A 1.5 kg motor hangs below a vacuum chamber and turns a disc of magnets close under the chamber's closed bottom. We need the piece that hangs it there, 400 a year.

Datum: the shaft's axis and the underside of the bottom plate. M4 screws go up into the chamber at x ±42, y ±31; they also squeeze the plate's O-ring, so the pressure must be spread. The magnet disc starts 1.5 mm below the plate; it is 60 mm across down to 15.3 mm, and its narrower hub ends at 25.5 mm. The motor's mounting face must lie 32 mm below the plate, with M4 threads at x ±20, y ±25 and a 10 mm shaft. The disc is fitted after the motor, and a cross pin is then driven through its hub from the y side. An earth wire needs an M4 stud. The motor's torque is about 0.2 N m, and the place is warm and dry.

The disc must spin between plate and motor, with its y side open for the pin. A channel with two outward flanges does that: 1.5 mm stainless sheet, laser cut, four bends, tumbled.

The webs are 66 mm apart inside, 3 mm clear of the disc on each side. The base's underside is 32 mm below the plate, as the motor needs. Its upper face is 5 mm under the disc's hub. Both ends are open, and the pin goes in there.

The flanges are 78 mm long and 15 mm wide. They lie flat under the bottom plate and spread the screws' force over two sides of the O-ring.

The steel is austenitic because magnets turn 5 mm from the webs: mild steel would be pulled at as each pole passes. It also needs no coat. The shaft passes a 16 mm hole, and one web has a 4 mm hole for the earth stud.

The model, in build123d:

```python
"""Motor bracket. The origin is on the shaft's axis, 47.5 mm above the underside of the bottom plate, which is at z = CLOSURE_Z."""

from build123d import *

WIDTH = 290
DEPTH = 640
SHEET = 1.5
INNER = WIDTH / 2 - SHEET
FOOT_H = 22
SOLE = FOOT_H + SHEET
DECK = 286
BACK_Y = DEPTH - SHEET
DECK_FOLD = 28
CLEAR = {2: 2.4, 3: 3.4, 4: 4.5, 5: 5.5, 6: 6.6}
AXIS_Y = 213
SEAT_Z = 168
WELL_Z = -46
WELL_SCREWS = [(x, y) for x in (-42, 42) for y in (-31, 31)]
DISC_NOSE = 14
CLOSURE_Z = WELL_Z - SHEET
BRACKET_Z, BRACKET_X, BRACKET_L = -79.5, 34.5, 78
MOTOR_SCREWS = [(x, y) for x in (-20, 20) for y in (-25, 25)]
UP = (0, 0, 1)
FRONT = (0, -1, 0)
LEFT = (-1, 0, 0)
RIGHT = (1, 0, 0)


def at(x, y, z, way=UP):
    """A place whose z points that way."""
    return Location(Plane((x, y, z), (0, 1, 0) if way[0] else (1, 0, 0), way))


AXIS = Pos(0, AXIS_Y, SEAT_Z)
EARTHS = [("Chassis", at(-45, BACK_Y, 60, FRONT)), ("Chassis", at(-15, BACK_Y, 60, FRONT)), ("Chassis", at(45, 330, SOLE)),
          ("Motor bracket", AXIS * at(BRACKET_X, 0, BRACKET_Z + 14, RIGHT) * Rot(Z=-90)), ("Console", at(INNER - SHEET, 385, DECK - DECK_FOLD / 2, LEFT))]


def folded(plane, corners, start, end, t=SHEET):
    """Sheet folded through these corners of one face, the metal on their left, from start to end along the plane's normal."""
    points = [Vector(p) for p in corners]
    left = [Vector(a.Y - b.Y, b.X - a.X).normalized() for a, b in zip(points, points[1:])]
    pairs = list(zip(left[:1] + left, left + left[-1:]))
    behind = [p + (m + n) * t / (1 + m.dot(n)) for p, (m, n) in zip(points, pairs)]
    with BuildPart() as sheet:
        with BuildSketch(plane.offset(start)) as section:
            Polygon(*points, *behind[::-1], align=None)
            for p, q, (m, n) in list(zip(points, behind, pairs))[1:-1]:
                for corner, radius in zip((p, q) if m.cross(n).Z > 0 else (q, p), (2 * t, t)):
                    fillet(section.vertices().sort_by_distance(corner)[0], radius)
        extrude(amount=end - start, dir=plane.z_dir)
    return sheet.part


def punch(d, places, reach=8):
    """Cuts round holes through the sheet at these places."""
    if places:
        with Locations(*places):
            Cylinder(d / 2, reach, mode=Mode.SUBTRACT)


half = [(BRACKET_X, BRACKET_Z), (BRACKET_X, CLOSURE_Z - SHEET), (BRACKET_X + 15, CLOSURE_Z - SHEET)]
with BuildPart() as bracket:
    add(folded(Plane.XZ, [(-x, z) for x, z in half[::-1]] + half, -BRACKET_L / 2, BRACKET_L / 2))
    punch(CLEAR[4], [at(*p, CLOSURE_Z) for p in WELL_SCREWS] + [at(*p, BRACKET_Z) for p in MOTOR_SCREWS])
    punch(DISC_NOSE + 2, [at(0, 0, BRACKET_Z)])
    punch(4, [AXIS.inverse() * dict(EARTHS)["Motor bracket"]])

result = bracket.part
```
